Users push an M8 inductive switch down into a gripper and need it held at that depth. A flat pad on the housing's end, 20 mm wide and 17.5 high, carries the holder. Take the pad's face as x 0 and its upright centre line as y 0; its two tapped M3 holes lie at y 6.4, z ±3.75. The switch's axis runs along z at x 4.9, y 0. Below, the housing steps out at z -9.25; above, the pad ends at z 8.25. One screw, reached from outside, should grip or free the switch without loosening the holder. It bears only cable pull and the robot's jerks, and two go on each gripper, 3,000 a year.

At 3,000 a year, with a bore, a slit, three screw holes and light load, moulding pays. I choose PA6 with 30 % glass, stiff enough to hold a pinch.

The block is 20 x 16.5 x 11.5 mm, with 0.5° of draft away from the pad. Two slides meet in the middle and form the 8 mm bore and the slit, so both open slightly towards their ends. The slit is 1 mm wide and runs from the bore to the free side. An M2.5 screw across it, at y -6.6, draws it shut on the switch; its nut sits in a hexagonal pocket on the pad side.

Two M3 screws hold the other side, so the free leg can bend. Two cored holes in that leg keep its walls even. The switch's place leaves only about 0.9 mm of wall towards the pad, which backs it up.

CAD program (CadQuery, mm):

```python
"""Sensor clamp."""

import math
import cadquery as cq

PAD_X = 53.5
SENSOR_X = 58.4
CLAMP_T, CLAMP_W, CLAMP_H, CLAMP_BORE_D = 11.5, 20, 16.5, 8
CLAMP_SLIT = 1
CLAMP_DRAFT, CORING_D, CORING_Z, CORING_DEPTH = 0.5, 3, 5.3, 4.5
CLAMP_SCREW_Y = 6.4
CLAMP_SCREW_PITCH = 7.5
CLAMP_HOLE_D = 3.2
CLAMP_HEAD_D = 5.7
CLAMP_HEAD_DEPTH = 3
PINCH_Y, PINCH_HOLE_D, PINCH_HEAD_D = -6.6, 2.7, 4.8
NUT_POCKET_W, NUT_POCKET_DEPTH = 5.2, 2.5
CLAMP_SCREWS = [(CLAMP_SCREW_Y, side * CLAMP_SCREW_PITCH / 2) for side in (-1, 1)]


def clamp_blank():
    return cq.Workplane("YZ").rect(CLAMP_W, CLAMP_H).extrude(CLAMP_T, taper=CLAMP_DRAFT)


def clamp_keyhole():
    """The upper half of the switch's bore and of the slit; both open from the middle by the draft."""
    flare = CLAMP_H * math.tan(math.radians(CLAMP_DRAFT))
    bore = cq.Solid.makeCone(CLAMP_BORE_D / 2, CLAMP_BORE_D / 2 + flare, CLAMP_H)
    slit = (
        cq.Workplane("XZ")
        .polyline([(-CLAMP_SLIT / 2, 0), (CLAMP_SLIT / 2, 0),
                   (CLAMP_SLIT / 2 + flare, CLAMP_H), (-CLAMP_SLIT / 2 - flare, CLAMP_H)])
        .close()
        .extrude(CLAMP_W * 0.6)
    )
    return slit.union(cq.Workplane(obj=bore)).translate((SENSOR_X - PAD_X, 0, 0))


def cored_screw_hole(hole_d, head_d):
    taper = math.tan(math.radians(CLAMP_DRAFT))
    seat_x = CLAMP_T - CLAMP_HEAD_DEPTH
    return (
        cq.Workplane("XY")
        .polyline([(CLAMP_T, 0), (CLAMP_T, head_d / 2 + taper * CLAMP_HEAD_DEPTH), (seat_x, head_d / 2),
                   (seat_x, hole_d / 2 + taper * seat_x), (0, hole_d / 2), (0, 0)])
        .close()
        .revolve(360, (0, 0, 0), (1, 0, 0))
    )


part = clamp_blank().cut(clamp_keyhole()).cut(clamp_keyhole().mirror("XY"))
for y, z in CLAMP_SCREWS:
    part = part.cut(cored_screw_hole(CLAMP_HOLE_D, CLAMP_HEAD_D).translate((0, y, z)))

# The pinch screw draws the slit shut on the user's switch; a pocket holds its nut
part = part.cut(cored_screw_hole(PINCH_HOLE_D, PINCH_HEAD_D).translate((0, PINCH_Y, 0)))
nut_r = NUT_POCKET_W / 2 / math.cos(math.radians(30))
nut_corners = [
    (nut_r * math.cos(math.radians(a)), nut_r * math.sin(math.radians(a))) for a in range(30, 390, 60)
]
part = part.cut(
    cq.Workplane("YZ", origin=(0, PINCH_Y, 0))
    .polyline(nut_corners)
    .close()
    .extrude(NUT_POCKET_DEPTH)
)

# Coring keeps the free leg's wall even
part = part.cut(
    cq.Workplane("YZ", origin=(CLAMP_T, PINCH_Y, 0))
    .pushPoints([(0, -CORING_Z), (0, CORING_Z)])
    .circle(CORING_D / 2)
    .extrude(-CORING_DEPTH)
)

result = part
```
